Job: the fixed shaft on which one end of a lift's link frame swings, in an AGV that lifts 300 kg. We need 1,200 a year.

The shaft is pushed in from outside through a steel wall, after the frame is in place, and must come out the same way. Measured inward from the wall's outer seat face: the wall is 8 mm thick with a 20 H7 bore. A bronze bush in the frame, bore 20 mm, runs from 9.5 to 29.5 mm. Behind it the frame has a 21 mm hole to 47.5 mm. The wall has three M5 threads on a 32 mm circle round the bore, and its flat field is 52 mm wide. On the outside a gearbox, which goes in after the shaft and comes out before it, leaves 9 mm.

The frame swings 44° per lift under up to 4 kN radial. The hall is dry, and the bush has its own oil.

A wall only 8 mm thick can't hold a cantilevered shaft by its bore alone, so the shaft has a flange that bears on the wall's face. It is turned in one piece from C45 bar and nickel plated, for a smooth surface that doesn't rust in the bush.

The journal is 19.96 mm and 44 mm long, so it passes right through the bush and ends 3.5 mm short of the hole's bottom. At the wall's inner face the load bends it with 4,000 × 11.5 = 46 N m, which is 59 MPa in a 20 mm section.

The flange is 46 mm across, inside the 52 mm field, and 6 mm thick. Three countersunk M5 screws lie flush in it, so 3 mm stays free to the gearbox; cap heads on top would not fit. A 1 mm chamfer at the tip leads the shaft into the bush.

The model, in build123d:

```python
"""Short shaft. z = 0 is the wall's outer seat face; the journal points inward, along -Z."""

import math
from build123d import *

def sin(a):
    return math.sin(math.radians(a))


def cos(a):
    return math.cos(math.radians(a))


def ring_of(pcd, count, start=0):
    return [(pcd / 2 * cos(start + 360 * k / count), pcd / 2 * sin(start + 360 * k / count)) for k in range(count)]


CLEAR = {3: 3.4, 4: 4.5, 5: 5.5, 6: 6.6, 8: 9}
SINK = 2.24  # ISO 10642 head, in diameters
LEAD_IN = 0.5
RUN_FIT = 0.04
PIVOT_D = 20
SHAFT_FLANGE, SHAFT_FLANGE_T, SHAFT_L, SHAFT_SCREWS = 46, 6, 44, ring_of(32, 3, 90)


def spread(places, points, z=0, turn=Location()):
    return [p * Pos(*q, z) * turn for p in (places if isinstance(places, list) else [places]) for q in points]


HANGING = (Align.CENTER, Align.CENTER, Align.MAX)


def drill(d, depth):
    Cylinder(d / 2, depth, align=HANGING, mode=Mode.SUBTRACT)


def countersink(d, depth):
    drill(CLEAR[d], depth)
    Cone(d / 2, SINK * d / 2, (SINK - 1) * d / 2, align=HANGING, mode=Mode.SUBTRACT)


def outline(points, r=0):
    """A polygon; r rounds its corners, and a point's third number rounds that corner alone."""
    with BuildSketch(mode=Mode.PRIVATE) as s:
        area = sum(a[0] * b[1] - b[0] * a[1] for a, b in zip(points, [*points[1:], points[0]]))
        Polygon(*[p[:2] for p in points][::1 if area > 0 else -1], align=None)
        for p in points:
            if radius := p[2] if len(p) > 2 else r:
                fillet(s.vertices().sort_by_distance((*p[:2], 0))[0], radius)
    return s.sketch


def half_section(points):
    return Plane.XZ * outline(points)


length = SHAFT_L

r, f, c = (PIVOT_D - RUN_FIT) / 2, SHAFT_FLANGE / 2, LEAD_IN
with BuildPart(mode=Mode.PRIVATE) as p:
    revolve(half_section([(0, -length), (r - 1, -length), (r, 1 - length), (r, 0), (f, 0), (f, SHAFT_FLANGE_T - c), (f - c, SHAFT_FLANGE_T), (0, SHAFT_FLANGE_T)]), Axis.Z)
    with Locations(*spread(Location(), SHAFT_SCREWS, SHAFT_FLANGE_T)):
        countersink(5, SHAFT_FLANGE_T)

result = p.part
```
